- Screens the lower part of an opening at the front of a robot knuckle, where a drive moves.
- Datum: the knuckle's hinge axis.
- It is carried by an aluminium ledge whose flat front face is 15.5 mm in front of the hinge. That face is 11 mm wide and runs from 17.3 to 19.5 mm below the hinge.
- The opening lies directly above the ledge.
- With the finger fully bent, its underside comes down to 13.8 mm below the hinge, in front of the ledge.
- No load beyond a touch; dry indoor use.
- 600 a year, at very low cost.

Nothing loads this part, so a flat piece of 1.5 mm ABS, cut from sheet and not bent, is enough. It is glued to the ledge, which is too low for screws of a useful size.

The width is 9 mm, so the plate stays on the 11 mm flat with 1 mm to spare at each side. Its lower edge lines up with the bottom of the ledge, which uses the full 2.2 mm for glue.

From there it rises 5.2 mm in all, to 14.3 mm below the hinge. That screens 3 mm of the opening and stays 0.5 mm clear of the bent finger. A taller plate would cover more, but the finger would soon knock it off. The corners have a 2 mm radius, so they don't catch on cloth.

CAD program (CadQuery, mm):

```python
"""Knuckle cover, drawn flat about its middle, which lies 16.9 mm below the hinge; z = 0 is the glued face, 15.5 mm in front of the hinge, +Z points to the front and +Y up."""

import cadquery as cq

KNUCKLE_COVER = (9, 1.5, 5.2)
COVER_CORNER = 2


width, thick, height = KNUCKLE_COVER
cover = (
    cq.Workplane("XY")
    .box(width, height, thick, centered=(True, True, False))
    .edges("|Z")
    .fillet(COVER_CORNER)
)

result = cover
```
